- Joins a rover's forearm to its gripper: pitches on one shaft, and houses the bevel pair that rolls the gripper.
- Datum: pitch axis (x); z along the tool, fingers negative.
- Pitch shaft: 15 mm, between bearing rings 41.8 mm apart, 17.9 mm outside. An M6 bolt crosses it along y.
- Roll shaft on z: two bearings, 15 × 24 × 5, at least 30 mm apart; the upper one's top at −97. The gripper's neck turns below −117, bore 35 mm.
- Input shaft on x at z = −70: bearing 25 × 37 × 7, inner face at x = −29. Its bevel, 48.2 mm across, enters from +x.
- Angle sensor: board 16 × 32 × 1.6 mm, underside at −42. Magnet holder, 11.5 mm wide, enters from above.
- Motor bracket: −x side, strapped on with 2.9 mm screws.
- Loads: 20 N m pitch, 8 N m bending on the roll shaft.
- One a year.

Three axes meet in one piece, with bores from five sides and a hollow middle. Milled, that means many setups. Sintered PA12 needs no support and has no weak layer direction to speak of.

The body is a block, 76 × 80 × 76 mm, open through y so that gears can be fitted by hand. A 52 mm hole in the +x wall lets the bevel in. A 32 mm boss reaches down to −136 and sets the roll bearings 34 mm apart; 8 N m then loads each with about 235 N. All bearing seats are 0.3 mm large, for bonding.

The lug on top is 40 mm wide, with small collars that touch only the inner rings. Over them it measures 41.4 mm. Sintering holds only about ±0.3 mm, so a lug of 41.7 mm could come out 0.2 mm too wide for the rings. This one slips in with 0.1 mm to spare at its widest; at its narrowest the wrist can shift sideways by up to 0.7 mm, but the shaft, 0.3 mm loose in its bore, lets it tilt by only about 0.4° each way. The M6 bolt runs through 52 mm of lug, so 20 N m presses on the plastic with about 5 MPa.

A 12.5 mm hole down through the lug admits the magnet holder, and a recess in the roof takes the sensor board.

The model, in FreeCAD:

```python
"""Wrist body."""

import FreeCAD as App
import Part
from FreeCAD import Vector

X, Y, Z = Vector(1, 0, 0), Vector(0, 1, 0), Vector(0, 0, 1)  # along the pitch axis, across the tool, and along it away from the fingers
PILOT = {2.9: 2.3, 4.2: 3.3}  # pilot holes of tapping screws
EDGE, FINE_EDGE = 0.5, 0.3  # chamfers on bores and collars
BOND = 0.3


def corners(x, y, about=(0, 0)):
    return [(about[0] + a * x, about[1] + b * y) for a, b in ((1, 1), (-1, 1), (-1, -1), (1, -1))]


BOARD_T = 1.6
CROSS_HOLE = 6.1
LUG, LUG_TOP, LUG_BORE, LUG_COLLAR, LUG_WAY, LUG_SPARE_HOLE = (40, 52), 16, 15.3, (17.8, 0.7), 12.5, (9, 0)  # over its collars the lug enters between the rings even if sintered 0.3 too wide
CUBE, CUBE_TOP, CUBE_BOTTOM, CUBE_R, CUBE_ROOM, CUBE_HOLE = (76, 80), -34, -110, 7, (-29, 32, -97, -42), 52
APEX = -70
ROLL_BOSS_D, ROLL_BOSS_END = 32, -136  # it reaches down inside the gripper's neck, and sets the two bearings 34 apart
ROLL_SENSOR = (16, 32)
STRAP_X = -47.5
STRAP_HOLES = corners(21, 7)
BEARINGS = {"7004": (20, 42, 12), "6001": (12, 28, 8), "F6901": (12, 24, 6), "F6802": (15, 24, 5), "6802": (15, 24, 5), "6805": (25, 37, 7),
            "6803": (17, 26, 5), "686": (6, 13, 5), "624": (4, 13, 5), "6908": (40, 62, 12), "6810": (50, 65, 7)}


def holes(points, way, d, depth):
    """Bores that open towards way and go down against it."""
    return [Part.makeCylinder(d / 2, depth, Vector(*p), way * -1) for p in points]


def seats(points, way, d, depth, edge=EDGE):
    """Bores with a lead-in."""
    return holes(points, way, d, depth) + [
        Part.makeCone(d / 2 + edge, d / 2 - edge, 2 * edge, Vector(*p), way * -1) for p in points]


def block(x0, x1, y0, y1, z0, z1):
    return Part.makeBox(x1 - x0, y1 - y0, z1 - z0, Vector(x0, y0, z0))


def along(box, axis):
    """The edges of a box that are parallel to the axis."""
    return [e for e in box.Edges if abs(e.tangentAt(e.FirstParameter).dot(axis)) > 0.9]


def rounded(box, axis, radius):
    return box.makeFillet(radius, along(box, axis))


def shifted(points, by):
    return [(x + by[0], y + by[1]) for x, y in points]


STRAP_SCREWS = shifted(STRAP_HOLES, (STRAP_X, 0))

(x0, x1, floor, roof), collar = CUBE_ROOM, LUG[0] / 2 + LUG_COLLAR[1]
(_, roll_d, roll_w), (_, side_d, side_w) = BEARINGS["6802"], BEARINGS["6805"]

cube = rounded(block(-CUBE[0] / 2, CUBE[0] / 2, -CUBE[1] / 2, CUBE[1] / 2, CUBE_BOTTOM, CUBE_TOP), Y, CUBE_R)
lug = block(-LUG[0] / 2, LUG[0] / 2, -LUG[1] / 2, LUG[1] / 2, CUBE_TOP, LUG_TOP)
lug = lug.makeFillet(8, [e for e in along(lug, X) if e.CenterOfMass.z > LUG_TOP - 0.01])
collars = [Part.makeCone(LUG_COLLAR[0] / 2 + EDGE, LUG_COLLAR[0] / 2 - FINE_EDGE, LUG_COLLAR[1], way * (LUG[0] / 2), way)
           for way in (X, X * -1)]
boss = Part.makeCylinder(ROLL_BOSS_D / 2, CUBE_BOTTOM - ROLL_BOSS_END, Vector(0, 0, ROLL_BOSS_END))
part = cube.multiFuse([lug, boss] + collars).removeSplitter()

cuts = [rounded(block(x0, x1, -CUBE[1], CUBE[1], floor, roof), Y, 3)]
cuts += holes([(CUBE[0] / 2, 0, APEX)], X, CUBE_HOLE, CUBE[0] / 2 - x1 + 3)
cuts += seats([(x0, 0, APEX)], X, side_d + BOND, side_w)
cuts += holes([(x0, 0, APEX)], X, side_d - 4, CUBE[0])
cuts += holes([(0, 0, floor)], Z, roll_d - 3, floor - ROLL_BOSS_END)
for z, way in ((floor, Z), (ROLL_BOSS_END, Z * -1)):
    cuts += seats([(0, 0, z)], way, roll_d + BOND, roll_w)
cuts += holes([(collar, 0, 0)], X, LUG_BORE, 2 * collar)
cuts += holes([(0, LUG[1] / 2, 0)], Y, CROSS_HOLE, LUG[1])
cuts += holes([(LUG_SPARE_HOLE[0], -LUG[1] / 2, LUG_SPARE_HOLE[1])], Y * -1, 3, 6)
cuts += holes([(0, 0, LUG_TOP)], Z, LUG_WAY, LUG_TOP - roof)  # way for the bevel gear's screw and the magnet's post
sensor_x, sensor_y = (ROLL_SENSOR[0] + BOND) / 2, (ROLL_SENSOR[1] + BOND) / 2
cuts.append(rounded(block(-sensor_x, sensor_x, -sensor_y, sensor_y, roof, roof + BOARD_T), Z, 2))
for z, way in ((CUBE_TOP, Z), (CUBE_BOTTOM, Z * -1)):
    cuts += holes([(x, y, z) for x, y in STRAP_SCREWS if x > STRAP_X], way, PILOT[2.9], 8)

for tool in cuts:
    part = part.cut(tool)

result = part
Part.show(result)
```
